Inside a quadcopter's nose, this small level piece keeps two upright camera plates in position and passes sideways knocks to two metal posts.

Positions from the frame's centre, x right, y forward, mm:

- Camera plates: 2 thick, centred on x = ±12, rear edges at y = 30.2. Each has a level slit 2.05 high, open to the rear, that ends at y = 37
- Posts: 6.2 x 5.7 in section, centred at (±16.26, 27.75). The right post's 6.2 side points 131.5° anticlockwise from x; the left one mirrors it
- The camera plates are pushed on from the front; the posts are lowered in afterwards
- Electronics fill the space behind y = 18; keep behind y = 50
- No fasteners to reach once the roof is on
- Light, cheap, non-conducting; 800 a year

Slits and notches can do all the holding here, so the shelf is one flat piece routed from 2 mm phenolic laminate. It doesn't conduct beside the electronics, and it fills the camera plates' slits.

Its own two slits run in from the front edge at y = 42 and are 2.05 mm wide, a push fit on the sheet. Each leaves a pointed wing outside the camera plate, so the plate is held from both sides.

Behind the wings, a vee notch on each side lies against the two inner faces of a post with 0.03 mm of play. The pair of vees stops the shelf moving sideways, forwards and back without a screw. A round relief in the bottom of each vee clears the post's sharp corner, which a cutter couldn't match. There is also a 13.5 mm round hole on the centre line.

The model, in CadQuery:

```python
"""Shelf."""

from math import asin, atan2, cos, hypot, radians, sin
import cadquery as cq

PLATE_T = 2
RELIEF_R, RELIEF_INSET = 0.9, 0.5  # clears the cutter's radius out of a corner
MOTOR_SPAN, MOTOR_BASE = 185, 145
SMALL_STACK = 20
CLAMP_PITCH = 16.5
INNER_SCREW = cq.Vector(SMALL_STACK / 2, SMALL_STACK / 2)
MOTOR = cq.Vector(MOTOR_SPAN / 2, MOTOR_BASE / 2)
ARM_WAY = (MOTOR - INNER_SCREW).normalized()
OUTER_SCREW = INNER_SCREW + ARM_WAY * CLAMP_PITCH
POST_W, MIDDLE_POST_W = 5.7, 6.2
FOOT_REACH = 10.4
FRONT_FOOT_ANGLE = 131.5
FRONT_MIDDLE_POST = OUTER_SCREW + cq.Vector(
    FOOT_REACH * cos(radians(FRONT_FOOT_ANGLE)), FOOT_REACH * sin(radians(FRONT_FOOT_ANGLE))
)
SHELF_PLAY = 0.03  # the shelf's notches lie against the posts
CAMERA_GAP = 22  # the standard 22 mm mini camera; a 19 mm micro camera goes in with its own 22 mm adapter
CAMERA_X = (CAMERA_GAP + PLATE_T) / 2
TONGUE_Y = 42  # front edge of the shelf
WING_TIP_Y, WING_TIP_R, TONGUE_R = 41, 0.4, 0.5
LAP_Y = 36  # the camera plates are cross-lapped with the shelf, and the slits meet here
SHELF_REAR, SHELF_HOLE_D, SHELF_HOLE_Y = 22.5, 13.5, 31.5
SHELF_SLIT = PLATE_T + 0.05  # a push fit on the sheet


def wing(slit):
    """The pointed wing outside a camera plate, the slit that takes the plate, and the corner of the tongue inside it."""
    return [(15.3, 32.6, 1), (CAMERA_X + slit / 2 + WING_TIP_R, WING_TIP_Y, WING_TIP_R), (CAMERA_X, LAP_Y, -slit / 2),
            (CAMERA_X - slit / 2 - TONGUE_R, TONGUE_Y - TONGUE_R, TONGUE_R)]


SHELF_HALF = [(14, SHELF_REAR + 1, 1), *wing(SHELF_SLIT)]


def outline(circles):
    """The closed wire inside a string that is drawn tight along the circles."""
    spans = []
    for (x0, y0, r0), (x1, y1, r1) in zip(circles, circles[1:] + circles[:1]):
        heading = atan2(y1 - y0, x1 - x0) + asin((r0 - r1) / hypot(x1 - x0, y1 - y0))
        nx, ny = sin(heading), -cos(heading)
        spans.append(((x0 + nx * r0, y0 + ny * r0), (x1 + nx * r1, y1 + ny * r1)))
    wire = cq.Workplane("XY").moveTo(*spans[0][0])
    for (_, end), (onward, _) in zip(spans, spans[1:] + spans[:1]):
        wire = wire.lineTo(*end).tangentArcPoint(onward, relative=False)
    return wire.close()


def whole(half):
    """A right half and its mirror image."""
    return half + [(-x, y, r) for x, y, r in half[::-1] if x]


def shelf_notches():
    """Vees that bear on two faces of each front middle standoff, with a relief for its corner."""
    return (
        cq.Workplane("XY", origin=FRONT_MIDDLE_POST.toTuple())
        .transformed(rotate=(0, 0, FRONT_FOOT_ANGLE))
        .center(MIDDLE_POST_W / 2 + SHELF_PLAY, POST_W / 2 + SHELF_PLAY)
        .moveTo(-MIDDLE_POST_W, -POST_W)
        .rect(2 * MIDDLE_POST_W, 2 * POST_W)
        .extrude(PLATE_T)
        .moveTo(-RELIEF_INSET, -RELIEF_INSET)
        .circle(RELIEF_R)
        .extrude(PLATE_T)
        .mirror("YZ", (0, 0, 0), union=True)
    )


shelf = (
    outline(whole(SHELF_HALF))
    .moveTo(0, SHELF_HOLE_Y)
    .circle(SHELF_HOLE_D / 2)
    .extrude(PLATE_T)
    .cut(shelf_notches())
)

result = shelf
```
